- Carries a servo motor's code disc and turn-counting magnet on the end of its shaft, at up to 6000 rpm.
- Datum: the shaft's last shoulder; z runs toward the shaft's end.
- Shaft stub: 5.985 mm diameter, 3.6 mm long, tapped M2.5.
- A fixed wall with a 14 mm hole surrounds it; the wall's rear face is at z 3.5.
- Glass disc: 26 mm outside, 14 mm bore, 0.8 mm thick, front face at z 5.0. It is centred by its track on the running shaft, so it needs room to shift.
- Ring magnet: 11 x 5.2 x 1.6 mm, front face at z 5.0. No magnetic material may distort its field.
- Central screw: M2.5 x 6 button head, 316 stainless steel, not magnetic. Its 4.7 mm head stands in the magnet's bore.
- Temperature swings of about 80 °C.
- 100,000 a year.

The magnet rules out steel, and the disc needs a seat that runs true. Aluminium turned from bar gives both: neck and bore are cut in one chucking, then the disc's seat is cut with the part held on that neck.

The 6 mm bore fits the stub with 0.015 mm of play. A 1.2 mm web stands 0.2 mm clear of the stub's end, so the central M2.5 screw pulls the hub on to the shoulder.

The neck is 10.5 mm, 1.75 mm clear of the fixed hole. Above it a 19 mm flange starts at z 4.0, leaving 0.5 mm to the wall.

The disc rests on a narrow land, and its 13.5 mm spigot leaves 0.25 mm all round for centring. Outside the land the seat drops 0.1 mm, for elastic glue that lets aluminium and glass expand differently. The magnet sits in an 11.04 mm pocket, 0.8 mm deep.

CAD program (FreeCAD, mm):

```python
"""Encoder hub."""

import FreeCAD as App
import Part
from FreeCAD import Vector

CLEAR = {2: 2.4, 2.5: 2.9, 3: 3.4}  # clearance holes
LEAD = 0.3
STUB_D = 6
STUB_AT = 65.2
SHAFT_END = 68.8
DISC_AT = 70.2
DISC_T = 0.8
DISC_HUB_NECK, DISC_HUB_D, DISC_HUB_T, DISC_HUB_WEB = 10.5, 19, 1, 1.2
DISC_SPIGOT_D, DISC_LAND_D, DISC_BED = 13.5, 15.2, 0.1  # the disc floats in elastic glue, and is centred by its track on the running shaft
COUNTER_D = 11
GLUE_GAP = 0.04
COUNTER_AT = SHAFT_END + 0.2 + DISC_HUB_WEB


def half_section(points):
    """A face of (r, z) points, to revolve about z."""
    corners = [Vector(r, 0, z) for r, z in points]
    return Part.Face(Part.makePolygon(corners + corners[:1]))


DISC_SEAT = DISC_AT - STUB_AT
DISC_HUB_TOP = DISC_SEAT + DISC_T
DISC_HUB_PROFILE = [
    (STUB_D / 2 + LEAD, 0), (DISC_HUB_NECK / 2, 0), (DISC_HUB_NECK / 2, DISC_SEAT - DISC_HUB_T), (DISC_HUB_D / 2, DISC_SEAT - DISC_HUB_T),
    (DISC_HUB_D / 2, DISC_SEAT - DISC_BED), (DISC_LAND_D / 2 + 2 * DISC_BED, DISC_SEAT - DISC_BED), (DISC_LAND_D / 2, DISC_SEAT),
    (DISC_SPIGOT_D / 2, DISC_SEAT), (DISC_SPIGOT_D / 2, DISC_HUB_TOP - 0.2), (DISC_SPIGOT_D / 2 - 0.2, DISC_HUB_TOP),
    ((COUNTER_D + GLUE_GAP) / 2, DISC_HUB_TOP), ((COUNTER_D + GLUE_GAP) / 2, COUNTER_AT - STUB_AT), (CLEAR[2.5] / 2, COUNTER_AT - STUB_AT),
    (CLEAR[2.5] / 2, COUNTER_AT - STUB_AT - DISC_HUB_WEB), (STUB_D / 2, COUNTER_AT - STUB_AT - DISC_HUB_WEB), (STUB_D / 2, LEAD)]

hub = half_section(DISC_HUB_PROFILE).revolve(Vector(0, 0, 0), Vector(0, 0, 1), 360)

result = hub
Part.show(result)
```
